- Job: lets one helper push, pull and steer a wheeled walking trainer from behind.
- Mates with a welded mild steel column, 170 mm wide and 132 deep, with flat sides of 3 mm wall. Datum: the middle of the column's rear face, 1,000 mm above the floor.
- The handle joins both sides of the column, 46 mm in front of the rear face. The column is painted after welding.
- Both hands side by side or apart on one bar, with at least 100 mm free behind the column.
- The helper walks between two floor beams 650 mm apart; stay within 600 mm overall width.
- Load: 300 N at the middle of the bar, in any direction.
- Indoors, wiped with disinfectant.
- 100 a year.

One bent tube gives a smooth bar without joints where hands go. It is S235, like the column, so it welds straight on and is painted with it.

The 25 mm tube suits a hand. It leaves each side of the column, turns back at 230 mm from the middle and crosses 210 mm behind its roots. That leaves about 150 mm between column and bar, and 360 mm of straight grip.

All four bends have a 50 mm centreline radius, twice the diameter, so one bending tool makes the whole handle.

With 300 N pressing down on the middle, each side arm carries 150 N x 210 mm = 31.5 N m at its front corner. The 1.5 mm wall gives a section modulus of 614 mm³, so the stress is 51 MPa. At the column, 150 N x 145 mm of bending joins that moment, which is now twist: 57 MPa together. The ends are cut square and butt against the flat column sides for a weld all round. That alone would seal the tube: hot air would blow out through the last of the weld and leave pores. So the left side arm has a 4 mm hole in its inner side, halfway along and at mid-height, where bending under a downward load doesn't stretch the wall. It is plugged after painting, to keep disinfectant out.

The part in build123d (millimetres):

```python
"""Push handle. x points forward, y left and z up; the origin lies midway between the roots, 46 in front of the middle of the column's rear face."""

from build123d import *

COLUMN_W = 170
PUSH_D = 25
PUSH_WALL = 1.5
PUSH_Y = 230
PUSH_REACH = 210
PUSH_R = 50
VENT_D = 4
CUT = Mode.SUBTRACT


def bent_tube(corners, radius, d, wall):
    with BuildLine() as path:
        FilletPolyline(*corners, radius=radius)
    with BuildSketch(Plane(origin=corners[0], z_dir=Vector(corners[1]) - Vector(corners[0]))) as section:
        Circle(d / 2)
        Circle(d / 2 - wall, mode=CUT)
    sweep(section.sketch, path.wire())


PUSH_PATH = [(0, COLUMN_W / 2, 0), (0, PUSH_Y, 0), (-PUSH_REACH, PUSH_Y, 0), (-PUSH_REACH, -PUSH_Y, 0), (0, -PUSH_Y, 0), (0, -COLUMN_W / 2, 0)]

with BuildPart() as handle:
    bent_tube(PUSH_PATH, PUSH_R, PUSH_D, PUSH_WALL)
    with Locations(Location(Plane(origin=(-PUSH_REACH / 2, PUSH_Y, 0), z_dir=(0, -1, 0)))):  # vent for welding, plugged after painting
        Cylinder(VENT_D / 2, PUSH_D, align=(Align.CENTER, Align.CENTER, Align.MIN), mode=CUT)

result = handle.part
```
